Close the front of a two-pole 200 A breaker; 60,000 a year. x from the middle, y from the load end, z from the back.

The case is 132 × 164, open at z 66, with pole chambers 34 wide at x ±45. They are open at the load end, above copper that tops out at z 6; at the line end each has an open-topped slot for a 20 mm cable, centred at z 25.25. Close both ends, the slots down to the cables. It takes 4.2 mm screws at x ±22, y 37 and 151. Its partitions (x ±26) have open-topped bearings: 12 mm shaft at y 64, 7 mm at y 13, both z 26. Hold both shafts down.

The handle turns about y 90.5, z 31: shroud radius 52.5, lever 12 × 6, 69 long, leaning 18° at ON, where you stop it. A steel front lies at z 77.5, with a 57 × 66 window round the handle.

Arcs burn up to y 128. Separate them from the lugs (y 146); case grooves 5.4 wide at y 130.5 await a barrier. Copper there tops out at z 6. Tools must reach lug screws (±45, 146), a mounting screw (0, 151) and, through the load end, setting screws (±45, z 60).

Arcs and hot gas rule out ordinary thermoplastics, so this is BMC, compression moulded, with 1° of draft and no snaps.

The roof is 3.5 mm thick and tops out at z 77, just under the steel front. Only a barrel-shaped hump, 55 mm wide, rises through the window to z 87, following the handle's shroud. The lever's slot is 48.7 mm long, so its end stops the lever at ON.

Barriers hang from the cover into the case's grooves, down to 0.6 mm above the copper. They are 5 mm thick at the case's rim because 59 mm of draft thins them to 2.9 at the tip. Similar walls close the load end. Fingers above the partitions keep the two shafts in their bearings, so no separate caps are needed.

Openings of 10 mm in the roof admit the key and screwdriver. The two 10 mm holes in the end wall lie across the mould's pull, so they are drilled afterwards, and plugged once the breaker is set.

CAD program (build123d, mm):

```python
"""Main cover. Its z = 0 is the case's rim, 66 from the breaker's back."""

from math import cos, radians, sin, tan
from build123d import *

DRAFT, CU = 1, 3  # on mouldings; thickness of copper bars
RIB_H = 19
STRAP_W = 24
LUG_FLOOR = 11
LINE_LUG = dict(w=31, h=39, bore=16.5, screw=16, seat=STRAP_W)  # to 4/0 copper or 250 kcmil compact aluminium
BRANCH_H = 58
MAIN_W = 132
MAIN_L = 164
SPLIT = 66
MAIN_H = RIB_H + BRANCH_H
WALL, FLOOR, ROOF_T = 4, CU, 3.5
POLE_W, BAY_W, POLE_END = 34, 48, 159.5
POLE_X, PARTITION_X = (BAY_W + POLE_W) / 2 + WALL, (BAY_W + WALL) / 2
POLES = (-POLE_X, POLE_X)
ROOMS = ((BAY_W, 4.5, 139), (33, 143, POLE_END))  # between the poles, width, from and to: mechanism, mounting screw
GUIDE_Y = 39
MAIN_SCREW_Y = 151
POST = 10
COVER_SCREWS = [(x, y) for y in (GUIDE_Y - 2, MAIN_SCREW_Y) for x in (-22, 22)]
BARRIER_Y, LUG_Y, TONGUE_T, TONGUE_GAP = 130.5, 146, 5, 0.6  # a solid barrier shuts the lugs off from the arc
STRAP_Z = FLOOR + CU
CABLE_D, CABLE_Z = 20, STRAP_Z + LUG_FLOOR + LINE_LUG["bore"] / 2  # the end wall closes round each cable: UL 67 service barrier
PIVOT_Y, PIVOT_Z, SHAFT_D = 64, 26, 12
HANDLE_AT = Vector(26.5, 5)
HANDLE_Y, HANDLE_Z = PIVOT_Y + HANDLE_AT.X, PIVOT_Z + HANDLE_AT.Y
LEVER_TILT = 18
SHROUD_R = 52.5
LEVER_W = 12
LEVER_T = 6
LEVER_L = 69
LEVER_REACH = LEVER_L * sin(radians(LEVER_TILT)) + LEVER_T / 2 * cos(radians(LEVER_TILT))  # at each end its flank stands square to the cover
HUMP_R, ESCUTCHEON = SHROUD_R + 3.5, (55, 64)
TRIP_Y = 13
TRIP_Z = 26
JOURNAL_D = 7
SETTING_RISE = 34
PLUG_D = 10
UP = (Align.CENTER, Align.CENTER, Align.MIN)


def drafted(w, l, h, r=1.5):
    """A moulded block on z = 0 that narrows toward z = h."""
    with BuildPart() as part:
        with BuildSketch(Plane.XY if h > 0 else -Plane.XY):
            RectangleRounded(w, l, r)
        extrude(amount=abs(h), taper=DRAFT)
    return part.part


def peg(d, h):
    """A moulded peg or cored hole on z = 0 that narrows toward z = h."""
    with BuildPart(Plane.XY if h > 0 else -Plane.XY) as part:
        Cone(d / 2, d / 2 - abs(h) * tan(radians(0.6 * DRAFT)), abs(h), align=UP)
    return part.part


def hump(w, r):
    """A barrel about the handle's axis, from the cover's underside up."""
    with BuildPart() as part:
        with Locations((0, HANDLE_Y)):
            add(drafted(w, 2 * r, r))
        with Locations((0, HANDLE_Y, HANDLE_Z - SPLIT)):
            Cylinder(r, MAIN_W, rotation=(0, 90, 0), mode=Mode.INTERSECT)
    return part.part


def handle_room():
    return hump(BAY_W, SHROUD_R + 0.5)


def cover_moulding():
    high = MAIN_H - SPLIT
    roof = high - ROOF_T
    pole_rooms = ((POLE_W, TONGUE_T + 1, BARRIER_Y - 3), (POLE_W, BARRIER_Y + 3, POLE_END))
    with BuildPart() as cover:
        with Locations((0, MAIN_L / 2)):
            add(drafted(MAIN_W, MAIN_L, high, 3))
        add(hump(ESCUTCHEON[0], HUMP_R))
        for x in (0, *POLES):
            for w, a, b in pole_rooms if x else ROOMS:
                with Locations((x, (a + b) / 2)):
                    add(drafted(w, b - a, roof, 3), mode=Mode.SUBTRACT)
        add(handle_room(), mode=Mode.SUBTRACT)
        with Locations(*[(*at, roof) for at in COVER_SCREWS[:2]]):
            add(drafted(POST + 1, POST + 2, -roof))
        for y, w in ((3, POLE_W - 0.5), (BARRIER_Y, POLE_W + 2.5)):  # end walls of the arc chambers
            with Locations(*[(x, y) for x in POLES]):
                add(drafted(w, TONGUE_T, STRAP_Z + TONGUE_GAP - SPLIT))
        with Locations(*[(x, (POLE_END + MAIN_L) / 2) for x in POLES]):  # they close the cable slots
            add(drafted(CABLE_D + 1, WALL, CABLE_Z + CABLE_D / 4 - SPLIT, 0.8))
        with Locations(*[(x, MAIN_L, CABLE_Z - SPLIT) for x in POLES]):
            Cylinder(CABLE_D / 2, 4 * WALL, rotation=(90, 0, 0), mode=Mode.SUBTRACT)
        for y, z, d in ((PIVOT_Y, PIVOT_Z, SHAFT_D), (TRIP_Y, TRIP_Z, JOURNAL_D)):  # they hold crossbar and trip bar down
            with Locations((-PARTITION_X, y), (PARTITION_X, y)):
                add(drafted(WALL - 0.2, d + 1.2, z + 0.3 * d - SPLIT, 0.8))
            with Locations((0, y, z - SPLIT)):
                Cylinder((d + 0.25) / 2, 2 * POLE_X, rotation=(0, 90, 0), mode=Mode.SUBTRACT)
        with Locations((0, HANDLE_Y, HANDLE_Z + HUMP_R - SPLIT)):  # the lever stops at the ends of its slot
            add(drafted(LEVER_W + 2.5, 2 * LEVER_REACH + 0.32, -high, 0.4), mode=Mode.SUBTRACT)
        with Locations(*[(x, LUG_Y, high) for x in POLES], (0, MAIN_SCREW_Y, high)):  # for the key and the screwdriver
            add(peg(10, -ROOF_T), mode=Mode.SUBTRACT)
        with Locations(*COVER_SCREWS):
            add(peg(4.8, roof), mode=Mode.SUBTRACT)
            with Locations((0, 0, high)):
                add(peg(8.6, -ROOF_T), mode=Mode.SUBTRACT)
    return cover.part


with BuildPart() as cover:
    add(cover_moulding())
    with Locations(*[(x, 3, TRIP_Z + SETTING_RISE - SPLIT) for x in POLES]):  # key and socket reach the setting screws
        Cylinder(PLUG_D / 2, 2 * TONGUE_T, rotation=(90, 0, 0), mode=Mode.SUBTRACT)

result = cover.part
```
